- Two people hang a 33.6 kg inverter on this part without seeing it. It stays on the wall and carries the whole weight.
- Datum: x from the middle, heights from the seats on which the unit hangs, depths from the wall, in mm.
- The unit's hanger is a plate 2 thick that comes to rest at depths 2 to 4. It has four notches, open below, at x ±54 and ±162: 68 wide at their mouth, at height -28, and 44 at their seat.
- Beyond the hanger there is free room to depth 25. The unit hides what lies within x ±208 and below height 80.
- Proof load: four times the weight, 1,320 N down, 330 N a notch.
- The unit should draw itself against the wall. A separate anchor lower down stops it lifting.
- Walls of brick or concrete, where drilled holes wander; damp garages and eaves. 60,000 a year.

Blind hanging needs something that catches a unit held a little off its place. Four hooks, 40 wide, enter notches 68 wide, so the unit may be 14 mm to either side. Chamfers of 9 point the tips, which stand 14.7 off the wall. The hooks lean out 35°, so the weight slides the hanger down them and in.

At proof load a hook takes 330 N down and 330 / tan 35° = 471 N outward. The worst section is its root in the plate, 9 below the seat. On 40 x 2 mm that gives (471 × 9 + 330 × 3) / 26.7 = 196 N/mm². S355 steel yields at 355. Mild steel at about 235 would leave little over.

The plate is 404 x 100 and 2 thick, which fills the gap between hanger and wall. A progressive die cuts the hooks from the plate itself and bends them out, so nothing is welded.

Four slots, 23 x 12, take M8 anchors and allow 5.5 mm of drilling error to either side and 2 mm up and down. Slots 9 high would allow only 0.5 mm up and down, too little for holes that wander in brick. The anchors get washers 24 across, which lap the slots' upper and lower edges by at least 4 mm. Two 6.6 mm holes are for levelling.

CAD program (CadQuery, mm):

```python
"""Wall bracket. Four pointed hooks lean out of the plate, so that the weight draws the hanger down them against it; z = 0 lies on the wall, and y = 0 is the plate's middle, 20 above the seats."""

import math
import cadquery as cq

class Zone:
    """A rectangle seen from the front: x from the middle, heights from the unit's lower edge, 575 below the seats."""
    def __init__(self, left, right, low, high):
        self.left, self.right, self.low, self.high = left, right, low, high

    @property
    def size(self):
        return self.right - self.left, self.high - self.low

    @property
    def middle(self):
        return (self.left + self.right) / 2, (self.low + self.high) / 2

    def local(self, spots):
        """The spots as measured from this zone's middle."""
        return [(spot[0] - self.middle[0], spot[1] - self.middle[1]) for spot in spots]


def grid(xs, heights):
    return [(x, h) for h in heights for x in xs]


def row(middle, pitch, count):
    return [middle + pitch * (k - (count - 1) / 2) for k in range(count)]


def about(middle, spots):
    """The spots as they lie round a middle, whose third number turns them."""
    turn = math.radians(sum(middle[2:]))
    return [(middle[0] + dx * math.cos(turn) - dh * math.sin(turn), middle[1] + dx * math.sin(turn) + dh * math.cos(turn)) for dx, dh in spots]


def pair(half):
    return -half, half


CLEAR = {3: 3.4, 4: 4.5, 5: 5.5, 6: 6.6, 8: 9, 10: 11}
PUNCH_R = 1
PAN_T = 2
BRACKET_T, HANGING_BEND_R = 2, 3
BRACKET, BRACKET_R = Zone(-202, 202, 545, 645), 6
HOOKS_X, HOOK_W, HOOK_L, HOOK_LEAN, HOOK_CHAMFER = row(0, 108, 4), 40, 22.5, 35, 9
HOOK_SEAT_H = 575
HOOK_ROOT_H = HOOK_SEAT_H - PAN_T / math.tan(math.radians(HOOK_LEAN)) - BRACKET_T / 2 / math.tan(math.radians(HOOK_LEAN / 2))
ANCHOR_H, ANCHOR_SLOT = 630, (23, 12)  # M8 wall anchors with washers 24 across; 2 of play up and down
ANCHORS, LEVELLING_HOLES = grid(HOOKS_X, [ANCHOR_H]), grid(pair(108), [ANCHOR_H])


def corners(sheet, t):
    """The edges that run through a sheet's thickness."""
    return sheet.edges("%LINE").filter(lambda edge: round(edge.Length(), 3) == t)


t, corner = BRACKET_T, HOOK_ROOT_H - BRACKET.middle[1]
root = corner - HANGING_BEND_R
tip_back, tip_front = about((corner, t / 2, HOOK_LEAN), [(HOOK_L, -t / 2), (HOOK_L, t / 2)])
mitre = t / 2 * math.tan(math.radians(HOOK_LEAN / 2))
hook = (
    cq.Workplane("YZ")
    .polyline([(root - t, 0), (corner + mitre, 0), tip_back, tip_front, (corner - mitre, t), (root - t, t)])
    .close()
    .extrude(HOOK_W / 2, both=True)
    .edges(cq.selectors.NearestToPointSelector((0, corner + mitre, 0)))
    .fillet(HANGING_BEND_R + t)
    .edges(cq.selectors.NearestToPointSelector((0, corner - mitre, t)))
    .fillet(HANGING_BEND_R)
)
hook = corners(hook, t).filter(lambda edge: edge.Center().z > t).chamfer(HOOK_CHAMFER)

bracket = (
    cq.Workplane("XY")
    .rect(*BRACKET.size)
    .pushPoints(grid(HOOKS_X, [root]))
    .rect(HOOK_W + 3 * t, HANGING_BEND_R + HOOK_L + 1.5 * t, centered=(True, False))
    .extrude(t)
)
for x in HOOKS_X:
    bracket = bracket.union(hook.translate((x, 0, 0)))
bracket = corners(bracket, t).filter(lambda edge: abs(edge.Center().x) < BRACKET.right - BRACKET_R).fillet(PUNCH_R)
bracket = corners(bracket, t).filter(lambda edge: abs(edge.Center().x) > BRACKET.right - BRACKET_R).fillet(BRACKET_R)
bracket = (
    bracket
    .pushPoints(BRACKET.local(ANCHORS))
    .slot2D(*ANCHOR_SLOT)
    .pushPoints(BRACKET.local(LEVELLING_HOLES))
    .circle(CLEAR[6] / 2)
    .cutBlind(t)
)

result = bracket
```
